Propeller for an underwater survey vehicle, 20 a year. Datum: rear face of the thruster housing, Ø46 there; distances aft.
- Thrust 74 N at 5 knots and 2,000 rpm, with at most 1.9 N·m. At a start, 200 N and 2.8 N·m.
- Turns right-handed.
- Carried on a steel sleeve: flange Ø24 from 2 to 5, body Ø12 from 5 to 25. Then come a Ø16 washer and an M8 locknut, 13 across flats, ending at 36.
- Driven by a Ø3 pin, 28 long, across the shaft at 11. The pin is in place before the propeller goes on from behind.
- A Ø36 spinner follows from 38.
- Guard: a hoop of inner radius 111 from 2 to 22. The rear edges of its struts run from 19 ahead of the datum at radius 28 to 11 behind it at radius 111.

At 5 knots and 2,000 rpm the vehicle moves 77 mm per turn. A pitch of 90 leaves 14% of slip for thrust. Three blades of Ø200 stay 11 mm inside the hoop.

For 20 a year I print it in PA12 and paint it; a casting would need a pattern and finishing. Nylon bends, so the blades are thick: 9.5 at radius 35, 2.5 at the tip. A start puts 67 N on each blade, about 12 MPa at the root. I estimate 4 mm of bending at the tip, half its way to the struts; that is to be tested.

The hub tapers from Ø44 to Ø36 between housing and spinner. A slot open to the front slides over the drive pin, whose ends press on the nylon at about 6 MPa. The slot's floor lies at 13, 0.5 behind the pin. At 12.5 it would touch the pin just as the hub meets the sleeve's flange; a print slightly off size would hang on the pin, and the locknut would bend it. A Ø22 recess behind takes washer, nut and socket key.

The part in CadQuery (millimetres):

```python
"""Propeller.

Stations (_X, HUB_FROM, HUB_TO) run forward along the shaft's axis; the housing's rear face, the brief's datum, is at 64.
The part's origin is on that axis at PROPELLER_X, 18 aft of the datum, and its x points forward.
"""

import math
import cadquery as cq

SHAFT_D = 12
SEAL_HEAD_D = 24
PROPELLER_X, PROPELLER_PITCH, BLADES = 46, 90, 3  # at 5 knots and 2000 rpm it takes 1.8 N m and gives 74 N
BLADE_SECTIONS = [(14, 30, 11), (35, 38, 9.5), (60, 43, 7), (85, 41, 4.5), (100, 30, 2.5)]
HUB_FROM, HUB_TO, HUB_AFT_R, HUB_FRONT_R = 26, 62, 18, 22
NUT_SEAT_X, NUT_RECESS_D, DRIVE_PIN_X, DRIVE_PIN_D, DRIVE_PIN_LENGTH = 39, 22, 53, 3, 28
SLEEVE_FLANGE_T = 3
DRIVE_PIN_PLAY = 0.5  # behind the pin, so that the hub seats on the sleeve's flange and not on the pin


def foil(workplane, chord, thickness):
    """A NACA four-digit section with its leading edge at the plane's origin and a blunt trailing edge at -x."""
    edge, shares = 0.55, [(1 - math.cos(math.pi * k / 8)) / 2 for k in range(9)]
    side = [(-chord * s, 5 * (thickness - edge) * (0.2969 * s**0.5 - 0.126 * s - 0.3516 * s**2 + 0.2843 * s**3 - 0.1036 * s**4) + edge * s) for s in shares]
    return workplane.spline([*side[::-1], *[(x, -y) for x, y in side[1:]]]).close().val()


def propeller_blade():
    """A right-handed blade of constant pitch, standing along z."""
    sections = []
    for r, chord, thickness in BLADE_SECTIONS:
        twist = math.degrees(math.atan2(PROPELLER_PITCH, 2 * math.pi * r)) - 90
        workplane = (
            cq.Workplane("XY", origin=(0, 0, r))
            .transformed(rotate=(0, 0, twist))
            .transformed(offset=(chord / 2, 0, 0))
        )
        sections.append(foil(workplane, chord, thickness))
    return cq.Workplane(obj=cq.Solid.makeLoft(sections))


blade = propeller_blade()
hub_aft, hub_front = HUB_FROM - PROPELLER_X, HUB_TO - PROPELLER_X
propeller = (
    cq.Workplane("XY")
    .polyline([(hub_aft, 0), (hub_aft, HUB_AFT_R), (hub_front, HUB_FRONT_R), (hub_front, 0)])
    .close()
    .revolve(360, (0, 0), (1, 0))
)
for k in range(BLADES):
    propeller = propeller.union(blade.rotate((0, 0, 0), (1, 0, 0), 90 + 360 / BLADES * k))

propeller = (
    propeller.faces("<X")
    .workplane()
    .cboreHole(SHAFT_D + 0.2, NUT_RECESS_D, NUT_SEAT_X - HUB_FROM)
    .faces(">X")
    .workplane()
    .hole(SEAL_HEAD_D + 1, SLEEVE_FLANGE_T)
)

drive_pin_slot = (
    cq.Workplane("XY")
    .box(HUB_TO - HUB_FROM, DRIVE_PIN_D + 0.2, DRIVE_PIN_LENGTH + 1, centered=(False, True, True))
    .translate((DRIVE_PIN_X - DRIVE_PIN_D / 2 - DRIVE_PIN_PLAY - PROPELLER_X, 0, 0))
)

result = propeller.cut(drive_pin_slot)
```
